- Needed: three a year, one for each aircraft, used indoors.
- Purpose: carry a landing leg at the free end of a carbon tube, and guard that cut end while leaving the tube open.
- Datum: where the leg's axis crosses the tube's axis; x points along the tube to its middle, z up.
- Tube: 25 mm outside, 23 mm inside, ending at x = -12. It has a 3.1 mm hole at x = 0 that faces -y.
- Leg: 12 mm tube, vertical, top at z = -15, fixed for good.
- On the -y side, another link's end comes to 29 mm from the tube's axis when the aircraft folds.
- A hard landing can put the full weight, 40 N, on this leg.

A landing pushes 40 N up the leg, and any sideways skid tries to turn the fitting on the tube, so it needs both grip and a positive stop. It is sintered in PA12: three a year justify no tool, and the crossing bores are simply printed.

The 33 mm body grips 24 mm of tube. Its bore then steps from 25.3 to 23 mm, so a shoulder covers the cut carbon and the way into the tube stays open. The body runs on 18 mm past the tube's end as a guard.

The slit is on top, opposite the leg, and two M3 screws close it. They lie across a 30 mm wide block with their heads and nuts sunk in. A locating screw on the -y side enters the tube's hole. Its boss ends 19.5 mm from the axis, which leaves room for a screw head before the other link at 29 mm.

The leg is glued into a socket 17 mm deep with a lead-in at its mouth.

The part in FreeCAD (millimetres):

```python
"""End fitting. Clamps on the free end of link 1, which it leaves open, and carries a leg."""

import math
import FreeCAD as App
import Part
from FreeCAD import Vector

TUBE_D, TUBE_WALL = 25, 1
FREE_END_1 = 256
SLIP = 0.3                                  # play of a printed bore on a tube
LOCATOR_SEAT = 19.5
LOCATOR_BOSS = 8
CLAMP_D = 33
CLAMP_SCREWS = (-6, 6)
PINCH_Y, PINCH_HALF, PINCH_EDGE, PINCH_SLIT, PINCH_NUT, PINCH_SEAT = 20, 6, 4.5, 2.4, 4.5, 7.4
LEG_D = 12
LEG_TOP = 15
LEG_SOCKET_D = 18
FITTING_X, FITTING_BACK, FITTING_FRONT, FITTING_WIDTH = -244, 30, 12, 30
FITTING_SOCKET = 32
M3_CLEAR = 3.4
M3_NUT = 5.7
INSERT_D, INSERT_LENGTH = 4, 5
LEAD_IN = 0.4
X, Y, Z = Vector(1, 0, 0), Vector(0, 1, 0), Vector(0, 0, 1)


def rod(start, way, d, length):
    """A cylinder from a point along a direction."""
    return Part.makeCylinder(d / 2, length, Vector(*start), way)


def block(xs, ys, zs):
    """A box between two values of each of x, y and z."""
    size = [abs(b - a) for a, b in (xs, ys, zs)]
    return Part.makeBox(*size, Vector(min(xs), min(ys), min(zs)))


def both(size):
    """The two ends of a size that is centred on zero."""
    return -size / 2, size / 2


def mouth(at, way, d, size=LEAD_IN):
    """A lead-in chamfer on a bore that starts at a point."""
    return Part.makeCone(d / 2 + size, d / 2, size, Vector(*at), way)


def pinch(body, span, screws):
    """Slit, screw holes and nut pockets on the +z side of a printed clamp."""
    body = body.cut(block(span, both(PINCH_SLIT), (0, PINCH_Y + PINCH_EDGE)))
    corner = M3_NUT / math.sqrt(3)
    for x in screws:
        body = body.cut(rod((x, -PINCH_HALF, PINCH_Y), Y, M3_CLEAR, 2 * PINCH_HALF))
        body = body.cut(rod((x, -PINCH_HALF, PINCH_Y), -Y, PINCH_SEAT, 2 * PINCH_HALF))
        points = [Vector(x + corner * math.cos(math.radians(turn)),
                         PINCH_NUT,
                         PINCH_Y + corner * math.sin(math.radians(turn)))
                  for turn in range(0, 360, 60)]
        hexagon = Part.Face(Part.makePolygon(points + points[:1]))
        body = body.cut(hexagon.extrude(Y * (2 * PINCH_HALF)))
    return body


def locator(body, at, way, seat=LOCATOR_SEAT, bore_d=TUBE_D):
    """A boss with an insert's hole, for a screw that points at the tube's axis."""
    at = Vector(*at)
    body = body.fuse(rod(at + way * (bore_d / 2 + 1), way, LOCATOR_BOSS, seat - bore_d / 2 - 1))
    body = body.cut(rod(at + way * seat, -way, INSERT_D, INSERT_LENGTH + 0.5))
    return body.cut(rod(at, way, M3_CLEAR, seat))


length = FITTING_BACK + FITTING_FRONT
span = (-FITTING_BACK, FITTING_FRONT)
top = PINCH_Y + PINCH_EDGE
tube_end = -FREE_END_1 - FITTING_X

fitting = block(span, both(FITTING_WIDTH), (0, top))
top_edges = [e for e in fitting.Edges
             if e.CenterOfMass.z > top - 0.01 and abs(e.CenterOfMass.y) > 1]
fitting = fitting.makeFillet(2, top_edges)
fitting = fitting.fuse(rod((-FITTING_BACK, 0, 0), X, CLAMP_D, length))
fitting = fitting.fuse(rod((0, 0, 0), -Z, LEG_SOCKET_D, FITTING_SOCKET)).removeSplitter()
fitting = pinch(fitting, span, CLAMP_SCREWS)
fitting = fitting.cut(rod((tube_end, 0, 0), X, TUBE_D + SLIP, length))
fitting = fitting.cut(mouth((FITTING_FRONT, 0, 0), -X, TUBE_D + SLIP))
fitting = fitting.cut(rod((-FITTING_BACK, 0, 0), X, TUBE_D - 2 * TUBE_WALL, length))
fitting = fitting.cut(mouth((-FITTING_BACK, 0, 0), X, TUBE_D - 2 * TUBE_WALL, 1))
fitting = locator(fitting, (0, 0, 0), -Y)
fitting = fitting.cut(rod((0, 0, -LEG_TOP), -Z, LEG_D + SLIP, FITTING_SOCKET))
fitting = fitting.cut(mouth((0, 0, -FITTING_SOCKET), Z, LEG_D + SLIP))

result = fitting.removeSplitter()
Part.show(result)
```
